- Function: one sheet of a 55 mm rotor core that carries ten magnet poles in two rows. The rows must stand 3 degrees apart to cancel cogging.
- Shaft: seat 36.07 h6, with a keyway 5 mm wide and 2 mm deep. The core must be tight on it everywhere and goes on hot.
- Magnets: glued arcs with an inside radius of 35.53 mm, 1.6 mm thick at their edges, with 1.4 mm between neighbours.
- Each pole carries 0.8 mWb.
- Peak torque 24.8 N m; up to 3,000 rpm.
- Both rows should come from one tool.
- Quantity: 2,200,000 a year.

One tool has to serve both magnet rows, so the poles stand 1.5 degrees to one side of the bore's tab. Turn the sheet over and they stand 1.5 degrees to the other side: 3 degrees between the rows from a single progressive die.

The bore is 36 ±0.035 mm. On the 36.07 h6 seat that is about 0.02 to 0.105 mm tight, which carries the torque. The tab, 4.9 mm wide and 1.8 mm high, only sets the angle.

The rim is 71 mm across with ten ribs, 1.2 mm wide and 0.8 mm high. They leave 0.1 mm on each side of a magnet and stay below its edge, so they place the magnets for gluing.

Five 5 mm pilot holes lie on a 52 mm circle and match when the sheet is turned over. Each lies under the middle of a pole, where the flux parts to both sides, so the 7 mm of steel outside it carries little. Even half a pole's flux there would give only 0.4 mWb / (55 × 7 mm²) = 1.0 T.

The model, in build123d:

```python
"""Rotor lamination."""

from build123d import *

SHEET = 0.5
POLES = 10
SKEW = 3  # between the rows: half a cogging period
CORE_D = 71
CORE_BORE = 36
CORE_RIB = (1.2, 0.8)  # width and height, between the magnets
CORE_HOLE = (52, 5)  # circle and size of the pilot holes
TAB = (5, 2)  # width and depth of the keyway that clocks the core


def rotor_outline():
    """The rim of the core. Its poles stand half the skew beside the tab, so that a lamination turned over gives the second row."""
    with BuildSketch() as rim:
        Circle(CORE_D / 2)
        with PolarLocations(CORE_D / 2, POLES, SKEW / 2 + 180 / POLES):
            RectangleRounded(2 * CORE_RIB[1], CORE_RIB[0], 0.3)
    return rim.sketch


def rotor_bore():
    with BuildSketch() as bore:
        Circle(CORE_BORE / 2)
        with Locations((CORE_BORE / 2, 0)):
            RectangleRounded(2 * TAB[1] - 0.4, TAB[0] - 0.1, 0.4, mode=Mode.SUBTRACT)
    return bore.sketch


with BuildPart() as lamination:
    with BuildSketch():
        add(rotor_outline())
        add(rotor_bore(), mode=Mode.SUBTRACT)
        with PolarLocations(CORE_HOLE[0] / 2, POLES // 2):
            Circle(CORE_HOLE[1] / 2, mode=Mode.SUBTRACT)
    extrude(amount=SHEET)

result = lamination.part
```
